Design the middle length of a powder mixer's shaft. It carries the mixing ribbons and turns at 31 rpm in the product.

From its middle, a flange's joint face lies 1,331 mm to each side. These flanges are 28 mm thick with a 90 mm bore, and the mating stub's pilot enters that bore by 5 mm. The ribbons stand on 40 mm round spokes, in nine opposite pairs. The pairs are 305 mm apart, with one at the middle, and each is turned 90° from the last.

Bearings stand 3,219 mm apart. Everything else that turns weighs about 340 kg. The ribbons clear the trough by only 3 mm, and at least half of that must remain at the bottom. Starting torque is 7.0 kN m. Thirty a year.

Sag governs here, not strength. I take a solid 127 mm bar of stainless 304, which weighs about 260 kg. With the other 340 kg spread along the span, 5WL³/384EI gives 1.0 mm. A 100 mm bar would sag about 2.2 mm and use up most of the clearance. Torsion at starting, taken on the 97 mm left between opposite spoke sockets, is only 16 × 7,000 / (π × 0.097³) = 39 MPa.

The bar is turned on a long lathe. Its full diameter runs 2,606 mm, to shoulders that the flanges seat against. Beyond each shoulder a 90 mm spigot, 20 mm long, centres the flange and stops 3 mm short of the stub's pilot.

Eighteen sockets, 40.5 mm wide and 15 mm deep, are then bored on a mill. They place each spoke for welding without a jig. As they're blind, a core of 97 mm stays whole between opposite sockets.

The part in OpenSCAD (millimetres):

```openscad
// Main shaft.

$fn = 96;

SHAFT_D = 127;
PILOT_D = 90;
PILOT_L = 5;
FLANGE_T = 28;
JOINT_Y = 1331;  // where the flanges meet
SPIGOT_L = FLANGE_T - PILOT_L - 3;
SLIP = 0.04;
LEAD_IN = 1.5;
LEAD = 1220;
STATIONS = [-4:4];  // a pair of spokes at each quarter turn
SOCKET_D = 40.5;
SOCKET = 15;
SPOKE_ROOT = SHAFT_D / 2 - SOCKET;

shoulder = JOINT_Y - FLANGE_T;

module shaft() {
    r = (PILOT_D - SLIP) / 2;
    end = shoulder + SPIGOT_L;
    rotate_extrude()
        polygon([
            [0, -end],
            [r - LEAD_IN, -end],
            [r, -end + LEAD_IN],
            [r, -shoulder],
            [SHAFT_D / 2, -shoulder],
            [SHAFT_D / 2, shoulder],
            [r, shoulder],
            [r, end - LEAD_IN],
            [r - LEAD_IN, end],
            [0, end]
        ]);
}

module spoke_sockets() {
    for (k = STATIONS, half = [0, 180])
        translate([0, 0, k * LEAD / 4])
            rotate([0, 0, 90 * k + half])
                translate([SPOKE_ROOT, 0, 0])
                    rotate([0, 90, 0])
                        cylinder(d = SOCKET_D, h = SOCKET + 1);
}

difference() {
    shaft();
    spoke_sockets();
}
```
